We need the main landing gear spring of a 31 kg unmanned aircraft: one part that joins both wheels to the belly. It must absorb a 1.5 m/s touchdown on grass, both wheels together, and let them rise no more than 60 mm, because a propeller turns close to the ground.

Take the belly's mounting face as z = 0 and the aircraft's centre as y = 0. Two hardwood pads, each 20 mm wide and 124 mm long across the aircraft, stand 44 mm apart between centres. Each has two M6 bolts at y ±48. The M8 axles lie 202 mm below, midway between the pads. Their spacers bear on upright faces at y ±303.4, with a 13 mm nut behind each. The wheels' middle planes are at y ±332, and the tyres are 138 mm in diameter.

One per aircraft, 100 a year.

A plain leaf does the whole job without pivots. I use 8 mm 7075-T6 plate, 82 mm wide at the belly and tapering to 52 mm at the knees, where the bending is smaller.

With an estimated rate of 30 N/mm a side, the wheels rise 1.5 × √(31 / 60,000) = 34 mm under 1,020 N each. The worst section runs through the bolt holes: 1,020 × 270 mm / 734 mm³ = 375 MPa, against about 500 at yield.

The blank is water-jet cut with the plate's grain along it, then rolled cold. A laser would leave fine cracks in the edges of 7075, which the bends would open. Inside radii are 145 mm at the arches and 80 mm at the knees. The knee's outer fibre stretches 8 / 168 = 4.8%, which the T6 temper allows, so no heat treatment is needed.

The foot stays flat for 19 mm above the axle, so nut and spacer bear fully. The 8.2 mm axle holes are drilled in line after rolling, since the bend would distort them.

CAD program (CadQuery, mm):

```python
"""Main bow. Here z = 0 is the ground under the unloaded tyres; the belly's mounting face is at z = 271."""

import math
import cadquery as cq

TYRE_D = 138
AXLE = 8
BOW_TOP = 271
BOW_T = 8
BOW_WIDTHS = (82, 52)
BOW_FLAT = 115
BOW_RADII = (145, 80)
BOW_ANGLE = 55
BOW_FOOT = 19
BOW_TOE, BOW_CHAMFER = 26, 14
BOW_BOLTS = (44, 96)


def bow_line():
    """The bow's outer face to starboard, as (y, z): start, middle and end of each bend; and the length of the straight between them."""
    big, small = (r + BOW_T for r in BOW_RADII)
    turn = math.radians(BOW_ANGLE)
    arch = [(BOW_FLAT + big * math.sin(a), BOW_TOP - big * (1 - math.cos(a))) for a in (0, turn / 2, turn)]
    knee_z = TYRE_D / 2 + BOW_FOOT
    straight = (arch[2][1] - knee_z - small * math.cos(turn)) / math.sin(turn)
    knee_y = arch[2][0] + straight * math.cos(turn) - small * math.sin(turn)
    return arch, [(knee_y + small * math.sin(a), knee_z + small * math.cos(a)) for a in (turn, turn / 2 + math.pi / 4, math.pi / 2)], straight


arch, knee, straight = bow_line()
BOW_Y = knee[2][0]
axle_z, (wide, narrow) = TYRE_D / 2, (w / 2 for w in BOW_WIDTHS)
turn = math.radians(BOW_ANGLE)
under = [(y - BOW_T * math.sin(a), z - BOW_T * math.cos(a)) for (y, z), a in zip(arch + knee, (0, turn / 2, turn, turn, turn / 2 + math.pi / 4, math.pi / 2))]

bow = (
    cq.Workplane("YZ")
    .moveTo(0, BOW_TOP)
    .lineTo(*arch[0])
    .threePointArc(arch[1], arch[2])
    .lineTo(*knee[0])
    .threePointArc(knee[1], knee[2])
    .lineTo(BOW_Y, axle_z - BOW_TOE)
    .lineTo(BOW_Y - BOW_T, axle_z - BOW_TOE)
    .lineTo(*under[5])
    .threePointArc(under[4], under[3])
    .lineTo(*under[2])
    .threePointArc(under[1], under[0])
    .lineTo(0, BOW_TOP - BOW_T)
    .close()
    .extrude(wide, both=True)
)

# the legs taper from arch to knee
taper = (
    cq.Workplane(cq.Plane(origin=(0, *arch[2]), xDir=(1, 0, 0), normal=(0, math.sin(turn), math.cos(turn))))
    .polyline([(wide, 0), (wide + 5, 0), (wide + 5, 300), (narrow, 300), (narrow, straight)])
    .close()
    .extrude(70, both=True)
)
bow = bow.cut(taper).cut(taper.mirror("YZ"))
bow = bow.faces("<Z").edges("|Y").chamfer(BOW_CHAMFER)

axle_hole = cq.Workplane("XZ", origin=(0, BOW_Y, axle_z)).circle((AXLE + 0.2) / 2).extrude(10)
bow = bow.cut(axle_hole).mirror("XZ", union=True)

bolt_holes = (
    cq.Workplane("XY", origin=(0, 0, BOW_TOP))
    .rarray(*BOW_BOLTS, 2, 2)
    .circle(3.3)
    .extrude(-BOW_T)
)

result = bow.cut(bolt_holes)
```
